An under-rack warehouse vehicle stands on an 8 mm steel base plate that needs stiffening lengthwise, and the same part must carry the battery's tray and hold down its front edge. Measured forward from the drive axle and up from the plate, two cross members 8 mm thick and 25 high pass through it at x = −44 and −236, a computer begins at x = 292, and the 4 mm tray lies at height 25 and slides in from the rear until a notch in its front edge, with its floor at x = −216, meets the part. The tray brings a 13 kg pack and the forward push of the charging dock; 1,000 pieces are needed a year.

The part works as a beam on edge, so I cut it from 8 mm S235 plate by laser and weld it to the base. It is 25 mm high, which brings its top level with the tray, and 704 long, from x = −416 to 288, so it stops 4 mm short of the computer.

Where the cross members pass, it has slots from above, 8.2 wide and 12.6 deep. The other members are slotted from below, and both tops end flush. Welding the crossings closes the slots again.

The hook is part of the same outline, so it costs no extra piece. Its 10 mm wide post stands at x = −215.7, 0.3 from the notch's floor, and takes the dock's push. A lip reaches 6 mm back over the tray, 4.3 above the rib, which leaves the 4 mm sheet 0.3 of play. The lip's underside is chamfered at its tip to lead the tray in.

CAD program (build123d, mm):

```python
"""Long rib. Its hook holds the battery's drawer down, and takes the charger's push."""

from build123d import *

RIB_T = 8
RIB_H = 25
RIB_ENDS = (-416, 288)
RIB_PLAY = 0.2
CROSS_RIB, REAR_RIB = (-44, 450), (-236, 408)  # x and length
BATTERY_X = -312
BATTERY_TRAY_T = 4
BATTERY_TRAY_L = 200
TRAY_NOTCH = 4
TRAY_PLAY = 0.3
HOOK_W = 10
HOOK_LIP = 6
SUB = Mode.SUBTRACT


def rib(x0, x1, slots, slot_z):
    """A rib on edge along x, with a half-depth slot where another crosses it."""
    with BuildPart() as part:
        with BuildSketch(Plane.XZ):
            with Locations((x0, 0)):
                Rectangle(x1 - x0, RIB_H, align=Align.MIN)
            with Locations(*[(x, slot_z) for x in slots]):
                Rectangle(RIB_T + RIB_PLAY, RIB_H + RIB_PLAY, mode=SUB)
        extrude(amount=RIB_T / 2, both=True)
    return part.part


x, low = BATTERY_X + BATTERY_TRAY_L / 2 - TRAY_NOTCH + TRAY_PLAY, BATTERY_TRAY_T + TRAY_PLAY
with BuildPart() as part:
    add(rib(*RIB_ENDS, (CROSS_RIB[0], REAR_RIB[0]), RIB_H))
    with BuildSketch(Plane.XZ):
        with Locations((x, RIB_H)):
            Polygon((0, 0), (HOOK_W, 0), (HOOK_W, low + HOOK_LIP), (-HOOK_LIP, low + HOOK_LIP), (-HOOK_LIP, low + 1), (2 - HOOK_LIP, low), (0, low), align=None)
    extrude(amount=RIB_T / 2, both=True)

result = part.part
```
